Drips and dust must be kept off a power converter and its wiring on the floor of a rover's cage. With the converter's centre on the floor as datum, x to the left and y rearward, the converter is 110 x 70 mm and 36 mm high. A small adapter, 60 x 28 mm, lies centred at y = -58. Seven leads, up to 6 mm thick, arrive from the rear near the floor. The floor has M4 threads on a 208 mm circle at 45°, 135° and so on. An instrument on its tray begins 100 mm to the left, one ear of that tray reaches in to x = 86 between y = -71 and y = -53, and cables cross 93 mm above. The cover goes on after the wiring is finished and must come off again for service. It bears only its own weight and vibration. There are 25 a year.

It has to drop over finished wiring, so it is a single lid open at the bottom, with one gap for the leads. The gap is 68 mm wide and 30 mm high, at the rear. Even seven 6 mm leads fill only a tenth of it, and the other 18 cm² or so, left open, would let dust in. So I glue a strip of soft foam, 90 x 40 mm and 10 mm thick, inside across the gap, down to the floor. It laps 10 mm onto the wall at both sides and above, and is slit from below for each lead, so the cover still lifts off the wiring.

The inside is 185 mm across. The adapter's far corners lie 78 mm from the centre, so about 14 mm is left there for bending leads. Outside it is 196 mm wide and 90 mm high, which keeps clear of the instrument and of the cables above. To lift over the 36 mm converter it needs more height than that, so those cables are pushed aside while it goes on or off. The tray's ear comes no nearer to the centre than 101 mm, and at the floor the cover's wall ends at 95 mm. The cover's own ear beside it reaches only to x = 82, which leaves 4 mm.

Wall and lid are 2.5 mm thick, with a wider band round the top. Four ears, 4 mm thick, carry the M4 holes on the 208 mm circle, where a driver reaches them from above.

I print it in PA12 powder, lid down. A mould for a piece this size would never pay at 25 a year, and printing joins the ears to the wall at no extra cost.

The model, in CadQuery:

```python
"""Round cover. It goes on last, over the finished wiring. With four screws out, it lifts over the converter and leaves by the cage's right side."""

import cadquery as cq

DRUM_D = 196
DRUM_H = 90
DRUM_PCD, DRUM_EARS, DRUM_EAR = 208, (4, 45), (16, 4)  # count and first angle; width and thickness
CLEAR = {3: 3.4, 4: 4.5, 5: 5.5, 6: 6.6, 6.35: 6.8, 8: 8.5}  # clearance holes


def rim(z):
    """Picks the round edge at height z."""
    return lambda e: e.geomType() == "CIRCLE" and abs(e.Center().z - z) < 0.01


r, t = DRUM_D / 2, 2.5
section = [(0, DRUM_H - t), (r - t - 3, DRUM_H - t), (r - t - 3, 0), (r - 3, 0), (r - 3, DRUM_H - 10), (r, DRUM_H - 7), (r, DRUM_H), (0, DRUM_H)]
cover = (
    cq.Workplane("XZ")
    .polyline(section)
    .close()
    .revolve(360, (0, 0, 0), (0, 1, 0))
    .edges().filter(rim(DRUM_H - t)).fillet(4)
    .edges().filter(rim(DRUM_H - 7)).fillet(2)
    .edges().filter(rim(DRUM_H)).fillet(4)
)

count, first = DRUM_EARS
ears = (
    cq.Workplane("XY")
    .polarArray((DRUM_PCD - DRUM_EAR[0]) / 2, first, 360, count)
    .slot2D(2 * DRUM_EAR[0], DRUM_EAR[0])
    .polarArray(DRUM_PCD / 2, first, 360, count)
    .circle(CLEAR[4] / 2)
    .extrude(DRUM_EAR[1])
    .cut(cq.Workplane("XY").circle(r - 4).extrude(DRUM_EAR[1]))
)

# the leads' way in; a slit foam strip, glued inside, closes it round them
leads = (
    cq.Workplane("XY", origin=(0, 0, -1))
    .box(2 * 34, r, 31, centered=(True, False, False))
    .edges("|Y and >Z")
    .fillet(6)
)

result = cover.union(ears).cut(leads)
```
